Under the chest bracket of a worn arm exoskeleton, one part must close the lower bearing of the upright shoulder shaft, carry that joint's angle sensor and hold a frame of rope adjusters. Measured from the shaft's axis and the underside of the bracket's 30 mm wide ledge: the 16 mm bearing lies flush there with a 12 mm clip below it, M3 threads stand 10 mm to each side at 11 and 22 mm behind the axis, the sensor's M6 × 0.75 bush is 34 mm to the wearer's right, and a gear turns 5.5 mm below. The frame's flat back stands 24 mm ahead of the axis with M2.5 screws 26 mm to each side and 2.5 mm below the ledge, reaching 6 mm in, and brings 200 N sideways from two sheaths 22 mm below the ledge, on average level with the axis; we need two a year.

All three jobs lie in one plane, so a flat 5 mm plate does them, 0.5 mm clear of the gear's teeth. Its 14 mm hole overlaps the bearing's outer ring by 1 mm all round and lets the 12 mm clip turn.

The plate is 58 mm wide, which puts metal round the frame's screws at 26 mm. They enter its front edge in blind M2.5 threads 7 mm deep, with 1.25 mm of plate above and below. The sheaths push 19.5 mm below the plate's middle, so 200 N gives 3.9 N m. Over screws 52 mm apart that is 75 N each, plus 100 N of direct shear: about 125 N together. Their 24 mm offset behind the joint adds some 90 N of pull on one screw.

A rounded ear 20 mm wide carries the sensor's thread out to 34 mm. The four M3 screws are countersunk from below, as the gear passes just under them. The plate is milled from 6061-T6, with 4.5 mm radii where the ear begins.

CAD program (OpenSCAD, mm):

```openscad
// Base deck. The origin is on the shaft's axis, 96 mm above the ledge's underside; x points to the wearer's left, y back to the chest, z up.

$fn = 96;
eps = 0.01;

PITCH = 0.45;  // ISO 261, M2.5
CLEAR = 3.4;  // ISO 273, M3
SINK = 2.24;  // ISO 10642 head, in diameters
LIP = 14;  // hole in the shoulder behind an outer ring
POT_BUSH = 6;
MODULE = 0.5;
LARGE = 48;
BASE_TEETH = 88;
BASE_MESH = MODULE * (BASE_TEETH + LARGE) / 2;
PLATE = 5;  // cheeks and plates that carry a sensor
DECK = [-101, -96];
DECK_Y = [-24, 28];
DECK_EAR = 20;
DECK_SCREWS = [for (x = [-10, 10], y = [11, 22]) [x, y, DECK[0]]];
TENSIONER_W = 58;
FRAME_SCREWS = [for (x = [-26, 26]) [x, DECK_Y[0], (DECK[0] + DECK[1]) / 2]];

// The hole modules cut down along -z from a face at z = 0.
module drill(diameter, depth) {
    translate([0, 0, -depth])
        cylinder(d = diameter, h = depth + eps);
}

// A blind hole ends in the drill's point.
module blind_drill(diameter, depth) {
    point = 0.3 * diameter;
    rotate_extrude()
        polygon([
            [0, -depth - point],
            [diameter / 2, -depth],
            [diameter / 2, eps],
            [0, eps]
        ]);
}

module blind_tap(size, pitch, depth) {
    drill(size, depth);
    blind_drill(size - pitch, depth + 2 * pitch);
}

module countersink(size, clear, depth) {
    mouth = SINK * size;
    sink = (mouth - clear) / 2;
    rotate_extrude()
        polygon([
            [0, -depth - eps],
            [clear / 2, -depth - eps],
            [clear / 2, -sink],
            [mouth / 2 + eps, eps],
            [0, eps]
        ]);
}

module outline() {
    // Rounds the corners between the ear and the plate
    offset(r = -4.5) offset(delta = 4.5) {
        translate([-TENSIONER_W / 2, DECK_Y[0]])
            square([TENSIONER_W, DECK_Y[1] - DECK_Y[0]]);
        translate([-BASE_MESH, -DECK_EAR / 2])
            square([BASE_MESH, DECK_EAR]);
        translate([-BASE_MESH, 0])
            circle(d = DECK_EAR);
    }
}

difference() {
    translate([0, 0, DECK[0]])
        linear_extrude(PLATE)
            outline();

    translate([0, 0, DECK[1]])
        drill(LIP, PLATE + eps);

    translate([-BASE_MESH, 0, DECK[1]])
        drill(POT_BUSH, PLATE + eps);

    for (p = DECK_SCREWS)
        translate(p)
            rotate([180, 0, 0])
                countersink(3, CLEAR, PLATE);

    for (p = FRAME_SCREWS)
        translate(p)
            rotate([90, 0, 0])
                blind_tap(2.5, PITCH, 7);
}
```
